The hollow arms of a crop-spraying drone let water in through a hose slot, and this part stops it from running on into the electronics hub. It sits in the hub end of a tube with a 33 mm bore. Two supply leads of 4 mm, a signal lead of 3.5 mm and a spray hose of 6 mm pass through it, and none may leak or slip when the arm is folded. The leads get their plugs only after they are threaded through. Crop chemicals and a daily hose-down reach it; 1,200 are needed a year.

It has to seal against one bore and four round strands at once, without clamps. Soft rubber under squeeze does both, and EPDM stands water and most crop chemicals. The part is a plain disc, so it is die-cut from 6 mm sheet, holes included.

The disc is 34.5 mm across, 1.5 mm over the bore, so it holds itself in place. Every hole is 0.5 mm under its strand: 3.5 mm for the supply leads, 3 mm for the signal lead and 5.5 mm for the hose. There is no slit from hole to rim, as that would be a leak path; the plugs come later, so none is needed.

The holes are spread round the middle. The thinnest web, between the hose and a supply lead, is 4.4 mm, and at least 7 mm of rubber is left to the rim.

The part in build123d (millimetres):

```python
"""Spray arm bung."""

from build123d import *

BUNG_D, BUNG_L, BUNG_GRIP = 34.5, 6, 0.5  # each hole is so much smaller than its lead or hose


def bored(holes):
    """Round holes as a sketch, from pairs of a diameter and its places."""
    with BuildSketch() as circles:
        for d, places in holes:
            with Locations(*places):
                Circle(d / 2)
    return circles.sketch


LOOM = {"plus": (4, (5.5, 2), (1, 2.6)), "minus": (4, (-5.5, 2), (1, -2.6)), "signal": (3.5, (0, 8), (-2.4, 4.7)), "hose": (6, (0, -5), (-3.5, 0))}
BUNG_HOLES = {name: (d - BUNG_GRIP, place) for name, (d, place, _) in LOOM.items()}
strands = LOOM

with BuildPart() as part:
    with BuildSketch():
        Circle(BUNG_D / 2)
        add(bored([(d, [place]) for name, (d, place) in BUNG_HOLES.items() if name in strands]), mode=Mode.SUBTRACT)
    extrude(amount=BUNG_L)

result = part.part
```
